- This lever sits at the elbow of a robot arm and passes a level reference from one rod to the next. It stays level while the arm moves round it.
- Datum: the elbow axis, y forward, z up.
- Pivot: a shaft with two flanged bearings, 6 × 10 × 2.5 mm, flange 11.2 × 0.5 mm, one from each side.
- Rear rod, on the left: pin at y −34, z 0.
- Front rod, on the right: pin at y 20, z 39.
- Both pins end in M4 threads and are held from one side only.
- The two rods' facing sides are 6 mm apart, and the plate swings between them.
- Loads: 25 N from the rear rod, 9 N from the front one; 0.2 N m about the pivot.
- Dry rooms, 300 a year.

Three parallel axes in a 6 mm gap give a flat triangle. I laser-cut it from 5 mm 6061-T6, which leaves 0.5 mm to each rod. The seat and both threads are made in one jig, because their spacing decides how level the tool stays.

The bearings enter 2 mm from each side, so they stand 1 mm apart inside the plate and hold it square to the shaft. Their common seat is 9.99 mm for a light press fit, with a lead-in on both faces.

Strength does not set the outline. Across the pivot a strip 18 mm wide, less the seat, gives 200 N mm / 224 mm³ = 0.9 MPa, and the plate is wider than that. The radii follow from the holes: 9 mm at the pivot leaves 4 mm round the seat, and 5 mm at the tips leaves 3 mm round the M4 threads. The pins screw straight into the full 5 mm, so no nuts stand in the rods' way.

The model, in CadQuery:

```python
"""Elbow plate, drawn flat: x is forward (the brief's y), y is up (its z), and z runs to the right from the left face. The origin is on the elbow axis."""

import math
import cadquery as cq

LEVEL_R = 34  # rear rod's pin, behind the elbow axis
EAR = (20, 39)  # front rod's pin, ahead of and above the elbow axis
LEAD = 0.3  # lead-in chamfers
PRESS = 0.01  # off the bearings' seat (N7)
THICK = 5
MF106 = (6, 10, 2.5, 11.2, 0.5, 7.4)
TIP_R = 5
PIVOT_R = 9


def outline(*corners):
    """A closed profile wrapped anticlockwise round circles (x, y, r); r = 0 is a sharp corner, r < 0 a hollow."""
    rim = lambda c, a: (c[0] + c[2] * math.cos(a), c[1] + c[2] * math.sin(a))
    spans = list(zip(corners, corners[1:] + corners[:1]))
    normals = [math.atan2(b[1] - a[1], b[0] - a[0]) - math.acos((a[2] - b[2]) / math.dist(a[:2], b[:2])) for a, b in spans]
    profile = cq.Workplane("XY").moveTo(*rim(corners[0], normals[-1]))
    for k, (a, b) in enumerate(spans):
        if a[2]:
            sweep = (normals[k] - normals[k - 1]) % math.tau - math.tau * (a[2] < 0)
            profile = profile.threePointArc(rim(a, normals[k - 1] + sweep / 2), rim(a, normals[k]))
        profile = profile.lineTo(*rim(b, normals[k]))
    return profile.close()


def seat(plate, face, d):
    """A reamed or bored hole on the elbow axis, with its lead-in at the given face."""
    return plate.faces(face).workplane(origin=(0, 0, 0)).cskHole(d, d + 2 * LEAD, 90)


plate = outline((0, 0, PIVOT_R), (*EAR, TIP_R), (-LEVEL_R, 0, TIP_R)).extrude(THICK)
for face in (">Z", "<Z"):
    plate = seat(plate, face, MF106[1] - PRESS)
plate = (
    plate.faces(">Z")
    .workplane(origin=(0, 0, 0))
    .pushPoints([EAR, (-LEVEL_R, 0)])
    .hole(4)
)

result = plate
```
